A folded motorcycle centre stand rests against the frame on a rubber bumper, and we need the lug that holds it. The datum is the middle of the bumper's neck, in the lug's lower face.

The neck is 14 mm long with rounded ends and 10.5 mm across its flats; its long way points at the stand's left leg. The leg is a 22 mm steel tube. Its centre line crosses the lug's plane 38 mm inboard of the datum and 5 mm rearward. For each 10 mm that the leg goes down through the plane, it moves 4.5 mm outboard and 8 mm forward.

Knocks from the frame reach 250 N, square to the lug. Mud and salt get everywhere here, and the finish is bright. 20,000 a year.

The lug is a cantilever of about 25 mm from the bumper to the leg's wall. 250 N gives 6.3 N·m at the root. A plate 27 mm wide and 3 mm thick has 40.5 mm³ there, so the stress is about 155 MPa, well inside S355's yield.

The outer end is a half round about the hole, with at least 6.5 mm of metal left. The hole copies the bumper's neck, 14 by 10.5 mm, with 1 mm corners.

The root is notched round the leg's slanting section. A compound die pierces and blanks the whole outline in one stroke, but it cuts square through the plate while the leg passes at a slant. The notch therefore clears the leg at both faces, and the weld has to fill the uneven gap. I accept that to save a machining step.

CAD program (CadQuery, mm):

```python
"""Bumper tab. Origin in the middle of the hole, x toward the leg.

z points down on the stand, so the face at z = 0, named top here, is the lug's lower face.
"""

from math import atan2, cos, degrees, pi, radians, sin, tan
import cadquery as cq

LUG = 3  # thickness of the tab, which stands free and takes knocks
TUBE_D = 22
LEG_X, SPLAY = 18, 20
KNEE_Y = 75
KNEE_DROP = 23.5
TAB_W, TAB_X, TAB_Y, TAB_DROP, TAB_TILT = 27, 71, 44, 18, 68
TAB_HOLE_D, TAB_HOLE_FLATS, TAB_CORNER = 14, 10.5, 1
TAB_L = 32  # from the hole to the root, which is notched round the leg


def leg_axis(side, y):
    """The point of a leg's centre line that lies y from the pivot."""
    return cq.Vector(side * (LEG_X + y * tan(radians(SPLAY))), -y, -KNEE_DROP * min(y / KNEE_Y, 1))


TAB_PLANE = cq.Plane((-TAB_X, -TAB_Y, -TAB_DROP), (1, 0, 0), (0, 0, 1)).rotated((TAB_TILT, 0, 0))

leg = TAB_PLANE.toLocalCoords(leg_axis(-1, 0))
slant = (TAB_PLANE.toLocalCoords(leg_axis(-1, KNEE_Y)) - leg).normalized()

# the leg's section at each face
long_r, short_r = TUBE_D / 2 / slant.z, TUBE_D / 2
along = cq.Vector(slant.x, slant.y, 0).normalized()
across = cq.Vector(-along.y, along.x, 0)
top, bottom = [leg + slant * ((z - leg.z) / slant.z) - cq.Vector(0, 0, z) for z in (0, -LUG)]


def notch_corner(section, edge, reach, turn):
    """The waste outside the round between a leg section and the straight edge at reach."""
    low, high = 0, turn
    for _ in range(50):  # halve the angle range until the round touches both sides
        t = (low + high) / 2
        normal = (along * (cos(t) / long_r) + across * (sin(t) / short_r)).normalized()
        middle = section + along * (long_r * cos(t)) + across * (short_r * sin(t)) + normal * TAB_CORNER
        if middle.dot(edge) < reach - TAB_CORNER:
            low = t
        else:
            high = t
    u, v = edge * TAB_CORNER, normal * -TAB_CORNER
    crest = middle + (u + v).normalized() * TAB_CORNER
    start, end = middle + u, middle + v
    p1, p2, p3 = middle + u * 3, middle + u * 3 + v * 3, middle + v * 3
    return (
        cq.Workplane("XY")
        .moveTo(start.x, start.y)
        .lineTo(p1.x, p1.y)
        .lineTo(p2.x, p2.y)
        .lineTo(p3.x, p3.y)
        .lineTo(end.x, end.y)
        .threePointArc((crest.x, crest.y), (start.x, start.y))
        .close()
        .extrude(-LUG)
    )


lug = (
    cq.Sketch()
    .circle(TAB_W / 2)
    .push([(TAB_L / 2, 0)])
    .rect(TAB_L, TAB_W)
    .reset()
    .clean()
    .push([(top.x, top.y), (bottom.x, bottom.y)])
    .ellipse(long_r, short_r, degrees(atan2(slant.y, slant.x)), mode="s")
    .reset()
    .vertices(">X and <Y")
    .fillet(TAB_CORNER)
    .reset()
)

hole = (
    cq.Sketch()
    .circle(TAB_HOLE_D / 2)
    .rect(2 * TAB_HOLE_D, TAB_HOLE_FLATS, mode="i")
    .clean()
    .vertices(">Y or <Y")
    .fillet(TAB_CORNER)
    .reset()
)

tab = (
    cq.Workplane("XY")
    .placeSketch(lug)
    .extrude(-LUG)
    .cut(notch_corner(bottom, cq.Vector(0, 1, 0), TAB_W / 2, -pi / 2))
    .cut(notch_corner(top, cq.Vector(1, 0, 0), TAB_L, pi / 2))
    .cut(cq.Workplane("XY").placeSketch(hole).extrude(-LUG))
)

result = tab
```
